Hold a quadcopter's power plug beside one arm, and keep the battery's leads down out of the propeller.

Datum: the inner of two M3 threads in the arm's underside; x outward along the arm, y to the left as one looks outward, z up, mm. The other thread is at x 12. The arm is 12 wide and 5 thick. Both threads run right through it, and the motor's leads lie on top: the M3 × 8 screws must end inside the arm.

The XT60 plug is 15.6 × 8.2 × 16, with a collar 4.5 long and 0.8 proud at its lead end. That end is centred at (8, −18, 4), and the plug points outward, dipping 20°. Two 4 mm leads enter it. The battery's two 3 mm leads must be held at x 23 to 28, y −40 and −44.5, z −9.7, and come free by hand.

Unplugging pulls 40 N along the plug. A snagged lead pulls 15 N down. Crashes are normal. 200 a year.

The snagged lead sets the shape, since it pulls 42 mm to the side of the screws. The holder is a wedge under the arm whose heel bears 5.6 mm beyond the screw line. The screws then share 15 × (42.3 + 5.6) / 5.6 = 128 N, which M3 takes easily. A lip against the arm's side stops it turning.

From the wedge a beam runs out, 8 mm deep at the arm and 5 mm at its end. On it stands an open cradle with 1.5 mm walls. A recess round the plug's collar takes the 40 N, and a cable tie keeps the plug down.

Two slots at the beam's end narrow to 2.5 mm below the leads, so the soft 3 mm leads press in from below and pull out by hand. Sintered PA12 bears crashes and prints the tilted cradle without supports.

The part in CadQuery (millimetres):

```python
"""Plug holder. Here x counts from a point 62 inward of the brief's datum, so the screws are at x 62 and 74; y and z are the brief's. A wedge under the arm, and from it a deep beam that carries the plug's cradle and ends in a clip for the pack's leads."""

import cadquery as cq

ARM_T = 5
ARM_W = 12
ARM_EDGE = 0.4  # the heel stops this far inside the arm's side
M3_SUNK = 3.4
POWER_D = 4  # 12 AWG silicone wire
XT60_W = 15.6
XT60_H = 8.2
XT60_L = 16
COLLAR_L, COLLAR_T = 4.5, 0.8  # the plug's sheath
PLUG_AT, PLUG_DIP = (70, -18, 4), 20  # along, across and above the arm's underside
HOLDER_SCREWS = (62, 74)
HOLDER_EDGE = 6
HOLDER_SEAT = 3.5
HOLDER_HEEL = 2.5
HOLDER_WALL = 1.5
HOLDER_PLAY = 0.15
BEAM_Z, BEAM_END, BEAM_KNEE = -8, 78, (66, -29)  # the beam under the cradle: its underside, its edge beside the tie, and where it turns toward the clip
PACK_LEAD_D, CLIP_AT, CLIP_Y, CLIP_L, CLIP_GAP, CLIP_ROOF = 3, 85, (-44.5, -40), 5, 2.5, 5
CLIP_Z = BEAM_Z - PACK_LEAD_D / 2 - 0.2
CRADLE = cq.Location(PLUG_AT, (0, 1, 0), PLUG_DIP)


def slab(x0, x1, y0, y1, z0, z1):
    return cq.Workplane("XY").box(x1 - x0, y1 - y0, z1 - z0, centered=False).translate((x0, y0, z0))


start, end, side, heel = HOLDER_SCREWS[0] - HOLDER_EDGE, HOLDER_SCREWS[1] + HOLDER_EDGE, -ARM_W / 2 - HOLDER_PLAY, ARM_W / 2 - ARM_EDGE
half, floor, length = XT60_W / 2 + HOLDER_PLAY, -XT60_H / 2, XT60_L - 0.5
clip_edge, lip = PACK_LEAD_D / 2 + HOLDER_WALL, side - HOLDER_WALL - 1
clip_end, outer, inner = CLIP_AT + CLIP_L, CLIP_Y[0] - clip_edge, CLIP_Y[1] + clip_edge

plan = (
    cq.Workplane("XY")
    .polyline([(end, heel), (start, heel), (start, lip), BEAM_KNEE, (CLIP_AT - 4, outer), (clip_end, outer), (clip_end, inner), (BEAM_END, BEAM_KNEE[1] - 2), (BEAM_END, lip), (end, side)])
    .close()
    .extrude(BEAM_Z)
    .edges("|Z and (not >X)")
    .fillet(2)
)
holder = (
    cq.Workplane("YZ", origin=(start, 0, 0))
    .polyline([(heel, 0), (lip, 0), (outer, BEAM_Z + CLIP_ROOF), (outer, BEAM_Z), (side, BEAM_Z), (heel, -HOLDER_HEEL)])
    .close()
    .extrude(clip_end - start)
    .intersect(plan)
    .union(slab(start + 1, BEAM_END, lip, side, 0, ARM_T - 1))  # lies against the arm's side
    .union(slab(CLIP_AT, clip_end, outer, inner, CLIP_Z - PACK_LEAD_D, BEAM_Z))
)

cradle = slab(-HOLDER_WALL, length, -half - HOLDER_WALL, half + HOLDER_WALL, floor - HOLDER_WALL, 0).union(
    slab(-HOLDER_WALL, COLLAR_L + HOLDER_WALL, -half - COLLAR_T - HOLDER_WALL, half + HOLDER_WALL, floor - COLLAR_T - HOLDER_WALL, 0)
)
plug = (
    slab(0, length, -half, half, floor, XT60_H)
    .union(slab(-HOLDER_PLAY, COLLAR_L + HOLDER_PLAY, -half - COLLAR_T, half + COLLAR_T, floor - COLLAR_T - HOLDER_PLAY, XT60_H))  # takes the collar, and so the push and pull of plugging
    .union(slab(-2 * HOLDER_WALL, 0, -half + HOLDER_WALL, half - HOLDER_WALL, -POWER_D / 2 - 0.5, XT60_H))
)
holder = holder.union(cq.Workplane(obj=cradle.val().moved(CRADLE))).cut(cq.Workplane(obj=plug.val().moved(CRADLE)))

lead = (
    cq.Workplane("YZ", origin=(CLIP_AT, 0, CLIP_Z))
    .polyline([(CLIP_GAP / 2, 0), (-CLIP_GAP / 2, 0), (-CLIP_GAP / 2, -2), (-PACK_LEAD_D / 2, -PACK_LEAD_D), (PACK_LEAD_D / 2, -PACK_LEAD_D), (CLIP_GAP / 2, -2)])
    .close()
    .extrude(CLIP_L)
    .union(cq.Workplane("YZ", origin=(CLIP_AT, 0, CLIP_Z)).circle(PACK_LEAD_D / 2).extrude(CLIP_L))
)
for y in CLIP_Y:
    holder = holder.cut(lead.translate((0, y, 0)))

underside = cq.Workplane(cq.Plane(origin=(0, 0, BEAM_Z), xDir=(1, 0, 0), normal=(0, 0, -1)))
holder = (
    holder.copyWorkplane(underside)
    .pushPoints([(u, 0) for u in HOLDER_SCREWS])
    .cboreHole(M3_SUNK, 2 * 3.1, -BEAM_Z - HOLDER_SEAT, -BEAM_Z)
)

result = holder
```
